- Turns a shaft of curved spikes that hook into a sack, driven by a rack on an air cylinder.
- Datum: shaft axis, x = 0 at the middle of the rack's width.
- Rack: module 2, 20° teeth, 20 mm wide, pitch line 30 mm from the axis, 50 mm of stroke, 750 N at most.
- Shaft: 24.94 mm across, with a 6 mm cross hole at x = 19 for a 40 mm long pin.
- A plate lies 35 mm from the axis, opposite the rack.
- The nearest spikes stand at x = −55 and x = 85.
- Runs dry in powder dust, six strokes out and back a minute.
- Two thousand are needed a year.

Module 2 at 30 mm of radius means 30 teeth. The tips reach 32 mm and clear the plate by 3 mm. One stroke turns the shaft by 50 / 30 rad, or 95°.

The teeth are as wide as the rack, 20 mm. At 750 N they bend with about 750 / (20 × 2 × 0.36) = 52 MPa, so C45 needs no hardening; it is blackened. I thin the teeth by 0.1 mm, so that powder between them doesn't jam the drive.

A hub of 42 × 18 mm beside the teeth takes the cross pin, which would otherwise have to pass through the tooth gaps. The torque is 750 × 0.03 = 22.5 Nm, and the 6 mm pin shears at 900 N / 28 mm² = 32 MPa on each side. The 40 mm pin ends 1 mm inside the hub at both ends.

The blank is turned from bar with a 25 mm bore, then hobbed, and the pin hole is reamed.

The part in build123d (millimetres):

```python
"""Spike pinion. The shaft's axis is z here; z = 0 is the free end of the teeth, at x = -10 in the brief."""

import math
from collections import namedtuple
from build123d import *

X, Y, Z, V = Vector(1, 0, 0), Vector(0, 1, 0), Vector(0, 0, 1), Vector
Cut = namedtuple("Cut", "name kind up at d depth more")
Round = namedtuple("Round", "outside inside", defaults=[()])  # steps (diameter, length) from z = 0 upward
Gear = namedtuple("Gear", "module teeth start end shift backlash", defaults=[0, 0.02])  # shift and backlash in modules
LEAD_IN, EDGE = 1, 0.5  # chamfers of seats and of turned edges
SLOT_FLOAT = 1  # of a dowel in its slot, each way
SPIKE_PINION = Gear(2, 30, 0, 20, backlash=0.05)


def on(at, up=Z, turn=0):
    """The place whose z points along up."""
    return Plane(V(at), x_dir=Y if abs(up.X) > 0.01 else X, z_dir=up).location * Rot(0, 0, turn)


def polar(radius, angle):
    return radius * math.cos(math.radians(angle)), radius * math.sin(math.radians(angle))


def listed(at):
    return [V(p) for p in at] if isinstance(at, list) else [V(at)]


def reamed(name, up, at, d, depth):
    return Cut(name, "ream", up, listed(at), d, depth, None)


def spun(points, place=Location()):
    """(radius, z) points turned about z."""
    return Solid.revolve(Face(Wire.make_polygon([(r, 0, z) for r, z in points])), 360, Axis.Z).moved(place)


def key_outline(seat):
    r = seat.d / 2
    return belt((0, r - seat.more / 2, r), (0, seat.more / 2 - r, r))


def slot_outline(slot):
    return Rot(0, 0, slot.more) * belt((-SLOT_FLOAT, 0, slot.d / 2), (SLOT_FLOAT, 0, slot.d / 2))


def cutter(cut):
    r, depth = cut.d / 2, cut.depth
    if cut.kind == "pad":
        return Solid.extrude(cut.more.face(), Z * depth)
    if cut.kind == "wall":
        return Solid.extrude(belt((-r, -cut.more / 2, r), (-r, cut.more / 2, r)).face(), Z * depth)
    if cut.kind == "key":
        return Solid.extrude((Pos(Z) * key_outline(cut)).face(), -Z * (depth + 1))
    if cut.kind == "slot":
        return Solid.extrude((Pos(Z) * slot_outline(cut)).face(), -Z * (depth + 1))
    if cut.kind in ("face", "spot"):
        inner = (cut.more or 0) / 2
        return spun([(inner, 0), (r, 0), (r, depth), (inner, depth)])
    if cut.kind == "bore":
        return spun([(0, -depth), (r, -depth), (r, -LEAD_IN), (r + LEAD_IN, 0), (0, 0)])
    if cut.kind in ("drill", "ream"):
        return spun([(0, -depth), (r, -depth), (r, 1), (0, 1)])
    core, run_out = r - cut.more / 2, 3 * cut.more
    return spun([(0, -depth - run_out), (core, -depth - run_out), (core, -depth), (r, -depth), (r, 1), (0, 1)])


def machine(cuts):
    """Takes faces, seats and holes out of the part that is being built."""
    for cut in cuts:
        add([cutter(cut).moved(on(p, cut.up)) for p in cut.at], mode=Mode.SUBTRACT)


def outline(points, radius=0):
    with BuildSketch() as sketch:
        Polygon(*points, align=None)
        if radius:
            fillet(sketch.vertices(), radius)
    return sketch.sketch


def belt(first, second, grow=0):
    """The outline round two circles (x, y, radius)."""
    (a, ra), (b, rb) = ((V(x, y), r + grow) for x, y, r in (first, second))
    way = (b - a).normalized()
    lean = math.degrees(math.acos((ra - rb) / (b - a).length))
    left, right = way.rotate(Axis.Z, lean), way.rotate(Axis.Z, -lean)
    with BuildSketch() as sketch:
        with BuildLine():
            ThreePointArc(a + left * ra, a - way * ra, a + right * ra)
            Line(a + right * ra, b + right * rb)
            ThreePointArc(b + right * rb, b + way * rb, b + left * rb)
            Line(b + left * rb, a + left * ra)
        make_face()
    return sketch.sketch


def contour(steps, way):
    """(radius, z) along turned steps, with the outer corners chamfered. way: 1 outside, -1 inside."""
    points, z = [], 0
    for k, (d, length) in enumerate(steps):
        r = d / 2
        first, last = (d > 0 and (not 0 <= j < len(steps) or way * (d - steps[j][0]) > 3 * EDGE) for j in (k - 1, k + 1))
        points += [(r - way * EDGE, z), (r, z + EDGE)] if first else [(r, z)]
        z += length
        points += [(r, z - EDGE), (r - way * EDGE, z)] if last else [(r, z)]
    return points


def turned(shape):
    """Half the section of a turned piece, in the XZ plane."""
    inside = shape.inside or [(0, sum(length for _, length in shape.outside))]
    return Plane.XZ * outline(contour(shape.outside, 1) + contour(inside, -1)[::-1])


def tip(gear):
    return gear.module * (gear.teeth + 2 + 2 * gear.shift)


def toothed(gear):
    """Involute teeth of 20 degrees, one of them on +x."""
    m, count, pressure = gear.module, gear.teeth, math.radians(20)
    base, top = m * count / 2 * math.cos(pressure), tip(gear) / 2
    root, involute = top - 2.25 * m, lambda a: math.tan(a) - a
    thick = (math.pi / 2 + 2 * gear.shift * math.tan(pressure) - gear.backlash) / count + involute(pressure)
    half = lambda r: math.degrees(thick - involute(math.acos(min(base / r, 1))))
    low = max(root, base)
    foot = half(root) + math.degrees(min(0.55 * (low - root), m * math.sqrt(count) / 20) / root)  # the fillet that the hob leaves
    radii, edges = [low + (top - low) * f for f in (0, 0.12, 0.35, 0.65, 1)], []
    for k in range(count):
        mid, pitch = 360 * k / count, 360 / count
        rise, fall = ([V(polar(r, mid + way * half(r))) for r in radii] for way in (-1, 1))
        feet = [V(polar(root, mid + a)) for a in (-foot, foot, pitch / 2, pitch - foot)]
        flanks = [Edge.make_spline(f) if count < 40 else Edge.make_three_point_arc(*f[::2]) for f in (rise, fall)]
        edges += [*flanks, Edge.make_three_point_arc(rise[-1], V(polar(top, mid)), fall[-1]), Edge.make_three_point_arc(*feet[1:])]
        edges += [Edge.make_tangent_arc(flank[0], -flank[0], end) for flank, end in zip((rise, fall), feet) if base > root]
    return Face(Wire(edges))


def cut_teeth(gear):
    gaps = Face(Wire.make_circle(tip(gear) / 2 + 2), [toothed(gear).outer_wire()])
    add(Solid.extrude(gaps, Z * (gear.end - gear.start)).moved(Pos(0, 0, gear.start)), mode=Mode.SUBTRACT)


SHAFT_DIAMETER = 25
SPIKE_PINION_BLANK = Round([(tip(SPIKE_PINION), SPIKE_PINION.end), (42, 18)], [(SHAFT_DIAMETER, 38)])
CROSS_PIN = 29
SPIKE_PINION_CUTS = [reamed("cross pin", X, (21, 0, CROSS_PIN), 6, 42)]

with BuildPart() as pinion:
    revolve(turned(SPIKE_PINION_BLANK))
    machine(SPIKE_PINION_CUTS)
    cut_teeth(SPIKE_PINION)

result = pinion.part
```
